Please design the piece that closes the upright seam on the right of our cleaning robot, between the fixed side frame and the front cover. The front cover moves: 25 mm aft when bumped, and 315 mm forward for service.

Datum: the floor midway between the drive wheels, x aft, y right, z up, in mm.

- Side frame: inner face at y 344. Its front edge runs through (x, z) = (-260, 0), (-258, 120), (-243, 215) and (-199, 350), then straight up, with soft knees.
- Front cover's cheek: rear edge at x -232, where its outer face is at y 340.7. Ahead of that it curves inward on a 250 mm radius, to y 328 at x -296. It ends at z 56; the rubber bumper below it follows the same curve and ends at x -293.
- Lid: its corner comes down behind x -200, above z 742.
- The skirt ends at z 20, and the seam closes at about z 780.

It meets splashes, detergent and passing shoes, and must not jam the cover. 120 a year.

Only 3.3 mm lies between the frame's inner face and the cheek's rear edge, and the cheek has to slide through it. A flat strip of 2 mm EPDM, bonded inside the frame, leaves about 1.2 mm for that. Rubber gives way if the cover comes in crooked, and it stands water and detergent.

The strip follows the frame's edge. It laps 16 mm behind that edge for the bond and reaches 38 mm ahead of it. On the straight upper part its front edge is at x -237, so it covers the cheek's rear edge by 5 mm at rest. When the cover is bumped, the cheek simply runs further in underneath. Lower down the strip reaches further forward and the cheek curves away from it, so its front edge stands up to 14 mm off the cheek. It covers the seam there but does not seal it: splashes from ahead can get in behind it. The strip cannot reach inward to meet the cheek, as the cheek's rear edge would run into it on the way back from service. So the front cover must change: it needs an ABS wedge bonded to the outside of its cheek, from the strip's front edge back to x -232 and from z 56 to 350, with its outer face flat at y 340.7. The wedge is about 13 mm thick at its front and runs out to nothing at the rear. It moves with the cheek and leaves the same 1.2 mm under the strip as higher up.

It runs from z 20 to 778. Above z 742 the bonding lap is cut back to x -200, so that the lid's corner comes down freely.

The frame is flat there, so the strip is simply cut from sheet.

CAD program (CadQuery, mm):

```python
"""Right strip."""

import cadquery as cq

GLUE = 0.1
WALL = 4  # formed ABS covers
SKIRT_Z = 20
SEAM_X = -232
SEAM_LINE, SEAM_ROUND = [(-293, 0), (-291, 120), (-276, 215), (SEAM_X, 350), (SEAM_X, 900)], (400, 400, -80)  # the strip's front edge runs STRIP_LIP ahead of this line, and the frame's edge SEAM_W behind it
SEAM_W, STRIP_T, STRIP_LAP, STRIP_LIP, STRIP_TOP, LAP_TOP = 33, 2, 16, 5, 778, 742
UPPER_Y = 348
LID_FRONT = -198


def ahead_of_seam(shift=0):
    line = [(x + shift, z) for x, z in SEAM_LINE]
    start = (-600, line[0][1])
    shape = cq.Sketch().polygon([start, *line, (-600, line[-1][1]), start])
    for corner, r in zip(line[1:-1], SEAM_ROUND):
        shape = shape.reset().vertices(cq.selectors.NearestToPointSelector((*corner, 0))).fillet(abs(r - shift))
    return shape.reset()


STRIP_Y = UPPER_Y - WALL - GLUE


def make_strip():
    """Bonded under the side frame's edge; the front cover's cheek slides under its lip."""
    side = cq.Workplane("XZ", origin=(0, STRIP_Y, 0))
    outline = (
        side.polyline([(-320, SKIRT_Z), (-150, SKIRT_Z), (-150, LAP_TOP), (LID_FRONT - 2, LAP_TOP), (LID_FRONT - 2, STRIP_TOP), (-320, STRIP_TOP)])
        .close()
        .extrude(STRIP_T)
    )
    return (
        side.placeSketch(ahead_of_seam(SEAM_W + STRIP_LAP))
        .extrude(STRIP_T)
        .cut(side.placeSketch(ahead_of_seam(-STRIP_LIP)).extrude(STRIP_T))
        .intersect(outline)
    )


result = make_strip()
```
